- Access cover over a drone's flight controller and GPS receiver. It must let radio signals through, keep out water jets (IP55) and come off with one small hand tool.
- Datum: centre of the aircraft; x across, y aft, z up.
- Opening in the hull: y -120.4 to 30.4; half-widths 45.4 at the front, 57.4 at y -75, 62.4 at y -20 and 60.4 at the rear.
- The outside continues the hull's crown: z 9 at y -112, 22 at -82, 31 at -52, 35 from -22 to 8.
- A ledge 3 mm under that surface carries 1.5 mm foam tape, to be squeezed by a third.
- Six cups of 10.6 mm bore lie inside the tape's line, each with an M3 insert under its floor. The cups' floors are at (±38, -109, 3.9), (±52, -30, 23.2) and (±47, 20, 24.3).
- 100 a year.

A metal lid would blind the GPS receiver, so this one is nylon. At 100 a year I print it from powder, which needs no tool for the curved skin, and paint it. The wall is 2 mm: the ledge lies 3 mm down, and the squeezed tape takes 1 mm. The edge keeps 0.4 mm of gap all round.

The screws stand inside the tape's line, so water running down a screw hole would be inside the hull. Each screw therefore gets a level seat for a 7 mm nylon washer. The skin slopes, so the seat is sunk on its uphill side only, where a 10 mm boss closes it off with a 1.2 mm wall. At the front pair, where the slope is steepest, the seat's front edge stands about 1.7 mm proud of the skin.

Under the washer the boss is solid for 3.5 mm and lands on the cup's floor. This hard stop sets the tape's squeeze, however firmly the screws are driven. The boss has 0.3 mm of room each side in its cup, enough for printed tolerances.

CAD program (CadQuery, mm):

```python
"""Hatch."""

import math
import cadquery as cq

CANOPY = [(-172, -30, 39, -31, -60), (-142, -8, 54, -14, -69), (-112, 9, 64, 1, -74), (-82, 22, 71, 11, -77), (-52, 31, 75, 17, -78), (-22, 35, 77, 20, -78.5), (8, 35, 77, 20, -78),
          (38, 33, 76, 18, -76), (68, 30, 73, 17, -73), (98, 26, 69, 15, -71), (128, 22, 63, 14, -70), (158, 17, 55, 11, -69), (188, 11, 47, 6, -68)]
FLANKS = [
    (-172, 44, -33, -33, -46, 44, -42, 41, -56, 4),
    (-157, 51, -25, -26, -41, 50, -38, 47, -59, 6),
    (-142, 58, -21, -20, -39, 56, -36, 53, -62, 10),
    (-127, 65, -18, -12, -37.5, 62, -36, 59, -65, 16),
    (-112, 72, -15, -5, -37.5, 67, -38, 64, -68, 21),
    (-97, 79, -12, -7, -37, 72, -41, 69, -71, 24),
    (-82, 87, -10, -11, -37, 79, -45, 74, -73, 24),
    (-67, 94, -6, -21, -41, 92, -52, 81, -75, 21),
    (-52, 98, 0, -32, -46, 108, -60, 91, -76, 16),
    (-22, 100, 5, -37, -52, 118, -66, 104, -76, 12),
    (23, 100, 7, -36, -52, 118, -66, 104, -76, 12),
    (53, 98, 2, -24, -46, 106, -59, 90, -74, 16),
    (68, 94, -3, -16, -41, 90, -51, 78, -72, 21),
    (83, 87, -8, -10, -37, 76, -45, 68, -70, 24),
    (98, 78, -12, -7, -37, 68, -41, 62, -68, 24),
    (113, 70, -14, -5, -37.5, 63, -38, 58, -67, 20),
    (128, 65, -15, -9, -38, 60, -37, 56, -67, 13),
    (158, 58, -15, -16, -40, 55, -37, 51, -66, 7),
    (188, 50, -15, -16, -40, 49, -37, 46, -65, 6),
]
WING_X = 145
HULL_STEP = 15
WALL = 2
HATCH = [(45, -120), (57, -75), (62, -20), (60, 30)]  # one side, front to rear
HATCH_SCREWS = [(s * x, y, z) for x, y, z in ((38, -109, 7.4), (52, -30, 26.7), (47, 20, 27.8)) for s in (-1, 1)]  # seats of the heads
HATCH_PAD, HATCH_WASHER = 3.5, (3.2, 7, 0.5)
HATCH_BOSS = 10


def bosses(d, bottom, height):
    """Upright cylinders at the screws, from a level relative to the seats."""
    return (
        cq.Workplane("XY")
        .pushPoints([(x, y, z + bottom) for x, y, z in HATCH_SCREWS])
        .cylinder(height, d / 2, centered=(True, True, False))
    )


def row_at(rows, y):
    """A table's values at y, on a smooth curve through its rows."""
    rates = [[(v - u) / (b[0] - a[0]) for u, v in zip(a, b)] for a, b in zip(rows, rows[1:])]
    slopes = [[(p + q) / 2 for p, q in zip(a, b)] for a, b in zip(rates[:1] + rates, rates + rates[-1:])]
    k = min(max(sum(row[0] <= y for row in rows) - 1, 0), len(rows) - 2)
    h = rows[k + 1][0] - rows[k][0]
    t = (y - rows[k][0]) / h
    return [(1 - t) ** 2 * (a + t * (2 * a + h * p)) + t * t * (b + (1 - t) * (2 * b - h * q)) for a, b, p, q in zip(rows[k], rows[k + 1], slopes[k], slopes[k + 1])][1:]


def hull_net(y):
    """Control points of the skin's section, clockwise from the crown."""
    (crown, cx, cz, keel), (sx, sz, top, under, ux, uz, bx, bz, reach) = row_at(CANOPY, y), row_at(FLANKS, y)
    over, below = ((x + 2 * reach, z + (tip - z) * 2 * reach / (WING_X - x)) for x, z, tip in ((sx, sz, top), (ux, uz, under)))
    side = [(cx, cz), (sx, sz), over, (WING_X, top), (WING_X, under), below, (ux, uz), (bx, bz)]
    return [cq.Vector(x, z, 0) for x, z in [(0, 2 * crown - cz), *side, (0, 2 * keel - bz), *((-x, z) for x, z in side[::-1])]]


def curve(net):
    """Runs from the first control point to the last, and rounds those between."""
    joints = [net[0], *((a + b) * 0.5 for a, b in zip(net[1:-2], net[2:-1])), net[-1]]
    return [cq.Edge.makeBezier([a, p, b]) for a, p, b in zip(joints, net[1:-1], joints[1:])]


def hull_section(y, depth):
    """The net moves in by the depth, and by more where the skin slants along the hull."""
    net, before, after, moved = hull_net(y), hull_net(y - 5), hull_net(y + 5), []
    for k, here in enumerate(net):
        a, b = (cq.Vector(w.y, -w.x, 0).normalized() for w in (here - net[k - 1], net[(k + 1) % len(net)] - here))
        (p, q), c = (depth * math.hypot(1, normal.dot(after[k] - before[k]) / 10) for normal in (a, b)), a.dot(b)
        if c > 0.8:
            shift = (a + b) * ((p + q) / 2 / (1 + c))
        else:
            shift = (a * (p - c * q) + b * (q - c * p)) * (1 / (1 - c * c))
        moved.append(here + shift)
    points = [cq.Vector(p.x, y, p.y) for p in moved + moved]
    edges = []
    for first, last in ((1, 4), (4, 5), (5, 8), (8, 10), (10, 13), (13, 14), (14, 17), (17, 19)):
        if last - first > 1:
            edges += curve(points[first:last + 1])
        else:
            edges.append(cq.Edge.makeLine(points[first], points[last]))
    return cq.Wire.assembleEdges(edges)


def skin(depth=0.0):
    """Canopy, shoulders, cheeks and belly, or the surface that lies so far under them."""
    sections = [hull_section(y, depth) for y in range(CANOPY[0][0], CANOPY[-1][0] + 1, HULL_STEP)]
    return cq.Workplane(obj=cq.Solid.makeLoft(sections))


def rounded_side(points, r):
    """A spline through the points, with an arc at each end that runs into the straight front or rear."""
    spline = cq.Edge.makeSpline(points)
    way = 1 if points[-1].y > points[0].y else -1

    def centre(t):
        p, along = spline.positionAt(t), spline.tangentAt(t)
        return cq.Vector(p.x - r * along.y, p.y + r * along.x, p.z)

    def touch(level):
        low, high = 0.0, 1.0
        for _ in range(40):
            middle = (low + high) / 2
            if way * (centre(middle).y - level) < 0:
                low = middle
            else:
                high = middle
        return (low + high) / 2

    first, last = touch(points[0].y + way * r), touch(points[-1].y - way * r)
    side = spline.trim(spline.paramAt(first), spline.paramAt(last))
    start = cq.Vector(centre(first).x, points[0].y, points[0].z)
    end = cq.Vector(centre(last).x, points[-1].y, points[-1].z)
    return [
        cq.Edge.makeTangentArc(start, cq.Vector(way, 0, 0), side.startPoint()),
        side,
        cq.Edge.makeTangentArc(side.endPoint(), spline.tangentAt(last), end),
    ]


def hatch_plan(z, grow):
    right, left = (
        [cq.Vector(s * (x + grow), y + grow * (y == HATCH[-1][1]) - grow * (y == HATCH[0][1]), z) for x, y in HATCH]
        for s in (1, -1)
    )
    right, left = rounded_side(right, 8 + grow), rounded_side(left[::-1], 8 + grow)
    return cq.Wire.assembleEdges([
        *right,
        cq.Edge.makeLine(right[-1].endPoint(), left[0].startPoint()),
        *left,
        cq.Edge.makeLine(left[-1].endPoint(), right[0].startPoint()),
    ])


def hatch_prism():
    return cq.Workplane(obj=cq.Solid.makeLoft([hatch_plan(-12, -0.4), hatch_plan(48, 0.4)]))


room = skin(WALL).cut(bosses(HATCH_BOSS, -HATCH_PAD, 10))  # bosses close the seats from below

hatch = (
    skin()
    .intersect(hatch_prism())
    .cut(room)
    .union(bosses(8, -HATCH_PAD, HATCH_PAD - 1))
    .union(bosses(HATCH_WASHER[1] + 0.6, -HATCH_PAD, HATCH_PAD))
    .cut(bosses(HATCH_WASHER[1] + 0.6, 0, 6))
    .cut(bosses(3.8, -6, 6))
)

result = hatch
```
